The electrics of a robot's control cabinet are to be wired on a bench and then put in as one. This is the plate that carries them: 10 kg of devices, 120 a year. The opening is 390 mm wide and 585 mm high.

u is measured from the plate's centre line, v from the cabinet's floor.
- **Cabinet:** four M5 standoffs, 12 mm long, pressed through the 2 mm back wall so that 10 mm stand out inside, at u = ±183, v = 34 and 556.
- **Amplifiers, resistor, filter:** M4 at v = 380 and 556, for u = 135, 50, −35, −100 and −152.
- **Two DIN rails:** v = 295 and 80, M4 at u = 0 and ±160.
- **Circuit board:** centred at (40, 172), six M3 standoffs at 0 and ±74 by ±44.
- **Earth:** an M5 stud at (150, 40).

Metal cases must earth through their feet.

The earthing decides the surface. Paint would insulate every foot, so I use galvanised DX51D sheet and leave it bare.

It is a flat plate, 388 × 550 × 3 mm, cut by laser. That passes the opening with 1 mm at each side and reaches beyond all fixing points. At 5 kg, plus 10 kg of devices, it can still be lifted in by hand.

On the bench all screws go in from the front. The sixteen M4 points are therefore press-in nuts, set from the back in 5.4 mm holes. Their bodies stand out 2 mm behind, within the 10 mm that the standoffs leave. The board's standoffs are pressed into 4.2 mm holes, and the earth stud sits flush at the back. Four 5.5 mm holes take the screws to the cabinet. The plate has no bends, so it lies flat for pressing in and wiring.

CAD program (FreeCAD, mm):

```python
"""Backplate."""

import FreeCAD as App
import Part
from FreeCAD import Vector

CLEAR = {3: 3.4, 4: 4.5, 5: 5.5, 6: 6.6, 8: 9, 10: 11, 12: 13.5, 14: 16}
CLINCH = {4: (5.4, 7.9), 5: (6.4, 8.7)}  # self-clinching nuts: hole, body
PANEL_T = 3
PANEL_W = 388
PANEL_Z = (20, 570)
PANEL_SCREWS = [(u, v) for u in (-183, 183) for v in (34, 556)]
STANDOFF_D = {3: 4.2, 5: 7.1}  # self-clinching
UNIT_V = 468
UNIT_SCREWS = 88
AMPLIFIER_U = (135, 50, -35)
RESISTOR_U = -100
FILTER_U = -152
DIN_V = (295, 80)
DIN_SCREWS = 160
EARTH_AT = (150, 40)
BOARD_AT = (40, 172)
BOARD_HOLES = [(x, y) for x in (-74, 0, 74) for y in (-44, 44)]


def bore(shape, points, d):
    return shape.cut([Part.makeCylinder(d / 2, PANEL_T, Vector(u, v, -PANEL_T)) for u, v in points])


def unit_holes(us):
    return [(u, UNIT_V + side * UNIT_SCREWS) for u in us for side in (-1, 1)]


UNITS_U = (*AMPLIFIER_U, RESISTOR_U, FILTER_U)
DIN_HOLES = [(side * DIN_SCREWS, v) for v in DIN_V for side in (-1, 0, 1)]
BOARD_POSTS = [(BOARD_AT[0] + x, BOARD_AT[1] + y) for x, y in BOARD_HOLES]
PANEL_NUTS = unit_holes(UNITS_U) + DIN_HOLES

plate = Part.makeBox(PANEL_W, PANEL_Z[1] - PANEL_Z[0], PANEL_T, Vector(-PANEL_W / 2, PANEL_Z[0], -PANEL_T))
plate = plate.makeFillet(4, [e for e in plate.Edges if abs(e.Length - PANEL_T) < 1e-6])
plate = bore(plate, PANEL_SCREWS, CLEAR[5])
plate = bore(plate, PANEL_NUTS, CLINCH[4][0])
plate = bore(plate, [EARTH_AT], 5)  # flush stud
plate = bore(plate, BOARD_POSTS, STANDOFF_D[3])

result = plate
Part.show(result)
```
